This is the tip of a hand torch that treats plastics with a jet of air plasma. The arc ends inside it, and the jet leaves through it.

Distances run from the front face of the earthed tube behind it:
- Tube: face 19 mm across, M16 x 1 inside thread 10 mm deep, then a throat of 9 mm bore that starts 12 mm in.
- Electrode: its tip is 24 mm in, on the axis.
- Grip: its front edge, bored 21 mm, starts 0.5 mm behind the face. Cooling air must leave by that gap.
- Flow: 30 L/min; no passage under 3 mm².
- The jet must treat a track of at least 5 mm from 8 mm away, and the tip must enter a channel 12 mm wide and 12 mm deep.
- Arc of 0.4 A, returned through the thread. Estimated heat: 750 °C at the tip, 480 °C at the root.
- 400 a year, plus spares.

Heat and hot air decide the material: stainless 316 resists scaling better than plain steel and can be turned from bar.

The spout is 9 mm across and 15 mm long, so it enters the 12 mm channel with room to spare. Its jet bore of 4 mm leaves walls of 2.5 mm and a passage of 12.6 mm². Whether it gives the 5 mm track has to be shown with test inks.

At the inner end the bore opens to 9 mm, the same as the throat, and narrows to 6 mm over 12 mm. The arc ends on this cone, which spreads its foot over a surface instead of an edge.

Behind the spout the outside widens in four stepped bands to a 22 mm shoulder. That seats on the tube's face and leaves the 0.5 mm air gap open. The M16 x 1 end is 9 mm long with a relief at the shoulder, so the nozzle seats fully and passes its current once it is tight. Round all over, it would give a spanner no hold to tighten it or to free it after a hot run. So it has two flats 16 mm across, milled over the third band from the spout and the 16.4 mm rim of the second, which if left whole would stop a spanner thicker than 5.5 mm. They reach as far back as the last step, 5.5 mm in front of the tube's face. They go 0.8 to 1.6 mm deep in the third band, leave 5 mm of wall round the bore and do not touch the shoulder.

The model, in OpenSCAD:

```openscad
// Nozzle. Its tip lies on z = 0 and z rises toward the thread; the tube's face is at z = NOZZLE_L.

$fn = 96;
eps = 0.01;

EDGE_BREAK = 0.3;
THREAD_BEVEL = 0.7;
SPOUT_D = 9;
SPOUT_L = 15;
JET_D = 4;
NOZZLE_SMALL = 12;
NOZZLE_D = 22;
NOZZLE_L = 37;
NOZZLE_BANDS = 4;
NOZZLE_STEP = 1.2;
NOZZLE_SPANNER = 16;
NOZZLE_THREAD = 16;
UNDERCUT = 1.5;
UNDERCUT_L = 2;
NOZZLE_END = 46;
NOZZLE_BORE = 6;
JET_L = 18;
ARC_CONE_L = 12;
THROAT_D = 9;

// The half section of a turned piece, from [diameter, z] corners.
module turned(outline) {
    polygon([for (p = outline) [p[0] / 2, p[1]]]);
}

band = (NOZZLE_L - SPOUT_L) / NOZZLE_BANDS;
rise = (NOZZLE_D - NOZZLE_SMALL + NOZZLE_STEP) / NOZZLE_BANDS;
steps = [
    for (k = [0 : NOZZLE_BANDS - 1], end = [0, 1])
        [NOZZLE_SMALL + (k + end) * rise - end * NOZZLE_STEP, SPOUT_L + (k + end) * band]
];

module body_section() {
    turned(concat(
        [
            [0, 0],
            [SPOUT_D - 2 * EDGE_BREAK, 0],
            [SPOUT_D, EDGE_BREAK],
            [SPOUT_D, SPOUT_L]
        ],
        steps,
        [
            // thread undercut
            [NOZZLE_THREAD - UNDERCUT, NOZZLE_L],
            [NOZZLE_THREAD - UNDERCUT, NOZZLE_L + UNDERCUT_L],
            [NOZZLE_THREAD, NOZZLE_L + UNDERCUT_L],
            [NOZZLE_THREAD, NOZZLE_END - THREAD_BEVEL],
            [NOZZLE_THREAD - 2 * THREAD_BEVEL, NOZZLE_END],
            [0, NOZZLE_END]
        ]
    ));
}

module bore_section() {
    turned([
        [-eps, -eps],
        [JET_D, -eps],
        [JET_D, JET_L - 0.6],
        [NOZZLE_BORE, JET_L],
        [NOZZLE_BORE, NOZZLE_END - ARC_CONE_L],
        [THROAT_D, NOZZLE_END],  // the arc ends on this cone
        [THROAT_D, NOZZLE_END + eps],
        [-eps, NOZZLE_END + eps]
    ]);
}

// Two flats, square to y, over the third band and the rim of the second.
module spanner_flats() {
    for (turn = [0, 180])
        rotate([0, 0, turn])
            translate([-NOZZLE_D / 2, NOZZLE_SPANNER / 2, SPOUT_L + band])
                cube([NOZZLE_D, NOZZLE_D, 2 * band]);
}

module nozzle() {
    difference() {
        rotate_extrude()
            difference() {
                body_section();
                bore_section();
            }
        spanner_flats();
    }
}

nozzle();
```
